Leaves drawn off a pool's surface have to be caught before they reach the pump. Design the strainer that does it; one per pool, 8,000 a year.

It drops into a round plastic well and rests on a ledge there; take that ledge as z = 0. Above it the well is 164 mm across. Below it a cup narrows from 130 mm to 120 mm across at its floor, 97 mm down, where the water leaves through the middle.

For floor cleaning, a flat plate is laid on the strainer's rim. It has a centring ring 118 mm across that reaches 5 mm down inside.

Flow is 6 m³/h downward. The strainer must stay seated by itself when the pump stops, and a wet hand must be able to lift it out full, under 1 kg. Chlorinated water all season.

The strainer has to sink, which rules out PP at 0.9 g/cm³. ASA at about 1.07 stays on its ledge and stands the chlorine.

It is injection moulded in a straight pull, 2 mm thick. The rim is 160 mm across. The bowl tapers from 124 to 92 mm and is 80 mm deep, which leaves 17 mm under it for the water to gather.

Thirty slots run from the floor up the side, to 15 mm below the ledge. They are 4.4 mm wide at the bottom and narrow to about 3 mm, so blades in the tool can form them without slides. Together they open about 90 cm², and 6 m³/h passes at only 0.2 m/s.

A hollow knob rises in the middle as a handle. Its top is 17 mm below the rim's upper face, so the cleaning plate lies flat above it. A 4.4 mm hole lets trapped air out of it.

The part in CadQuery (millimetres):

```python
"""Basket."""

import cadquery as cq

ROOT = 1
SKIN = 3
BASKET_RIM, BASKET_R, BASKET_FLOOR_R, BASKET_H, BASKET_T = 80, 62, 46, 80, 2
BASKET_SLOTS, SLOT_W, SLOT_R, KNOB_R, KNOB_Z = 30, 4.4, 32, (13, 9), -15


def turned(outline):
    """An outline of (r, z) turned about z; a third number rounds that corner."""
    points = [corner[:2] for corner in outline]
    sketch = cq.Sketch().polygon(points + points[:1])
    for r, z, radius in (corner for corner in outline if len(corner) == 3):
        sketch = sketch.vertices(cq.selectors.NearestToPointSelector((r, z, 0))).fillet(radius).reset()
    return cq.Workplane("XZ").placeSketch(sketch).revolve(360, (0, 0, 0), (0, 1, 0))


def basket_room():
    floor, wall = BASKET_T - BASKET_H, BASKET_T - 0.4
    return turned([(0, BASKET_T), (BASKET_R - wall, BASKET_T), (BASKET_FLOOR_R - wall, floor, ROOT), (KNOB_R[0], floor, ROOT), (KNOB_R[1], KNOB_Z, SKIN), (0, KNOB_Z)])


body = turned([(0, BASKET_T), (BASKET_RIM, BASKET_T), (BASKET_RIM, 0), (BASKET_R, 0, ROOT), (BASKET_FLOOR_R, -BASKET_H, SKIN),
               (KNOB_R[0] - BASKET_T, -BASKET_H, SKIN), (KNOB_R[1] - BASKET_T, KNOB_Z - BASKET_T, ROOT), (0, KNOB_Z - BASKET_T)])

slots = (
    cq.Workplane("XY", origin=(0, 0, -BASKET_H))
    .polarArray(SLOT_R, 0, 360, BASKET_SLOTS)
    .rect(BASKET_R - SLOT_R + 2, SLOT_W, centered=(False, True))
    .extrude(BASKET_H + KNOB_Z, taper=0.6, combine=False)
)

result = (
    body.cut(basket_room())
    .cut(slots)
    .cut(cq.Workplane("XY").cylinder(BASKET_H, SLOT_W / 2))
)
```
